When a pool cleaner is lifted out full of water, its lid latch pulls this catch straight up with 70 N. Heights count from the pool floor, y from the cleaner's middle, front negative. The latch's toe is 16 mm wide; its upper face lies at z 69.4 and reaches from y -189.4 forward to y -193.2, and it must slide under the catch by thumb, thousands of times, in chlorinated water. The chassis offers a post 6 mm wide at y -177 and a narrow rib back to y -162, both ending at z 47. In front of them its curved nose, which rises from z 40.7 at y -188 through z 45.5 at y -193 to z 51 at y -197.2, has an opening about 20 mm wide between z 41 and z 51, which this part has to fill flush.

Acetal slides well on the latch and takes the repeated knocks, so the catch is one acetal moulding, 20 mm wide.

An upright blade 3.2 mm thick ends in a hook whose underside lies at z 70, 0.6 mm above the toe. The hook's top slopes, so that the closing latch rides over it.

The pull acts about 15 mm ahead of the only screw, a 2.9 mm one in the post. A foot therefore runs 14 mm back past the screw, and its heel presses on the rib. The screw then holds 70 x 28.7/14 = 143 N. The foot is weakest at the screw hole: 70 N x 14.7 mm on about 16.7 x 3.4 mm gives 32 MPa, half of what acetal yields at.

The lower front follows the nose's curve and fills its opening flush. A pocket from each side leaves a 2.4 mm web there, since a solid block would sink.

The lower front's three corners lie on the nose's skin, at z 51, 45.5 and 40.7. Only 1.2 to 1.5 mm lower, they would stand up to 1 mm proud of it. The wall in front of the pockets is 0.8 mm at its thinnest, which acetal still fills over their depth of 9 mm.

The model, in CadQuery:

```python
"""Latch keeper."""

import math
import cadquery as cq

small_clear = 3.3
keeper_half, keeper_y, keeper_screw_y, keeper_foot_z = 10, (-197.2, -188), -177, 47
keeper_heel_y = -163
hook_z = 70


def tan(angle):
    return math.tan(math.radians(angle))


def keeper_outline():
    front, back = keeper_y
    # The first three corners lie on the skin of the chassis's nose
    return [(front, 51), (-193, 45.5), (back, 40.7), (back, keeper_foot_z), (keeper_heel_y, keeper_foot_z), (keeper_heel_y, keeper_foot_z + 3.5), (back - 3, keeper_foot_z + 3.5),
            (front + 3.2, 55), (front + 3.2, hook_z), (front + 7, hook_z), (front + 7, hook_z + 1.5), (front + 2.5, hook_z + 7), (front, hook_z + 7)]


def tapered(points, x0, x1, taper=0.6):
    """A prism on a (y, z) outline at x0, narrowing toward x1 with sharp corners."""
    base = cq.Wire.makePolygon([cq.Vector(x0, y, z) for y, z in points], close=True)
    end = base.offset2D(-abs(x1 - x0) * tan(taper), "intersection")[0].translate(cq.Vector(x1 - x0, 0, 0))
    return cq.Workplane(obj=cq.Solid.makeLoft([base, end], True))


pocket = [(-195.3, 50.6), (-191.6, 45.4), (-189.9, 43.9), (-189.9, 48.5), (-192.2, 48.6), (-195, 52.6)]

keeper = (
    tapered(keeper_outline(), 0, keeper_half)
    .cut(tapered(pocket, keeper_half, 1.2))
    .mirror("YZ", union=True)
)
screw_hole = (
    cq.Workplane("XY", origin=(0, keeper_screw_y, keeper_foot_z - 1))
    .circle(small_clear / 2)
    .extrude(6)
)

result = keeper.cut(screw_hole)
```
